When a long panel comes back from the drilling station, its free end may sag by a few millimetres and catch the end of the air table. Design something that lifts it back on, without marking a lacquered face.

The table's end is a flat upright face of 3 mm steel sheet, under a 12 mm plastic top. Take the top's surface and rear edge as datums. The face is straight from 597 mm in front of the rear edge up to that edge, but a sensor occupies the last 26 mm. The next support, at table height, begins 64 mm beyond the face. It moves sideways, so nothing may touch it. The same holds for the sheet cover that moves with it: this begins 25 mm beyond the face, and its top is 15 mm below the surface. Both can be run out to the front, clear of the table.

Panels weigh up to 100 kg and pass at 1.9 m/s. The part will wear and must be easy to replace. 100 a year.

Acetal slides well against lacquer and is softer than the steel behind it, so the part is a plain strip of it. It is sawn from bevelled stock, drilled in a jig and needs no tool of its own.

The strip is 16 mm thick. At the table it is flush with the surface, and it falls 6 mm to its outer edge, a slope of about 21°. A panel that hangs up to 6 mm low meets the slope and not an edge. The outer face leaves 48 mm to the next support and 9 mm to its cover. The screw heads stand out 2.2 mm and leave 6.8 mm.

It is 567 mm long, from the end of the straight face to 4 mm short of the sensor. At 25 mm high it reaches below the top, and three M4 button screws go through it into the steel sheet, 18 mm below the surface. Their heads are on the outer face, out of the panel's way. No key fits between them and the cover, so the cover is first run out to the front. The whole machine is then locked off at its main switch, as the panel feed passes here too. Undoing the screws then frees a worn strip.

CAD program (FreeCAD, mm):

```python
"""Table ramp. x runs from the table's other end, and the face is at 1950; y runs to the rear from the rear edge; z runs up from the floor, and the top's surface is at 950."""

import FreeCAD as App
import Part
from FreeCAD import Vector

RIGHT = Vector(1, 0, 0)
CLEARANCE = {3: 3.4, 4: 4.5, 5: 5.5, 6: 6.6, 8: 9, 10: 11, 12: 13.5}  # ISO 273, medium


def size(span):
    return abs(span[1] - span[0])


def row(first, pitch, count):
    return [first + k * pitch for k in range(count)]


WORK_Z = 950
TABLE_X = (0, 1950)
TABLE_Y = (-625, 0)
TABLE_CORNERS = (60, 28)
RAMP_X, RAMP_Y, RAMP_Z, RAMP_DROP = (TABLE_X[1], TABLE_X[1] + 16), (TABLE_Y[0] + TABLE_CORNERS[1], -30), (925, WORK_Z), 6

RAMP_SCREWS = [Vector(RAMP_X[0], y, RAMP_Z[0] + 7) for y in row(-540, 245, 3)]
RAMP_SECTION = [(RAMP_X[0], RAMP_Z[0]), (RAMP_X[1], RAMP_Z[0]), (RAMP_X[1], RAMP_Z[1] - RAMP_DROP), (RAMP_X[0], RAMP_Z[1])]


def make_table_ramp():
    """Lifts a sagging panel that comes back from the station"""
    points = [Vector(x, RAMP_Y[0], z) for x, z in RAMP_SECTION]
    section = Part.Face(Part.makePolygon(points + points[:1]))
    ramp = section.extrude(Vector(0, size(RAMP_Y), 0))
    holes = [Part.makeCylinder(CLEARANCE[4] / 2, size(RAMP_X), place, RIGHT) for place in RAMP_SCREWS]
    return ramp.cut(holes)


result = make_table_ramp()
Part.show(result)
```
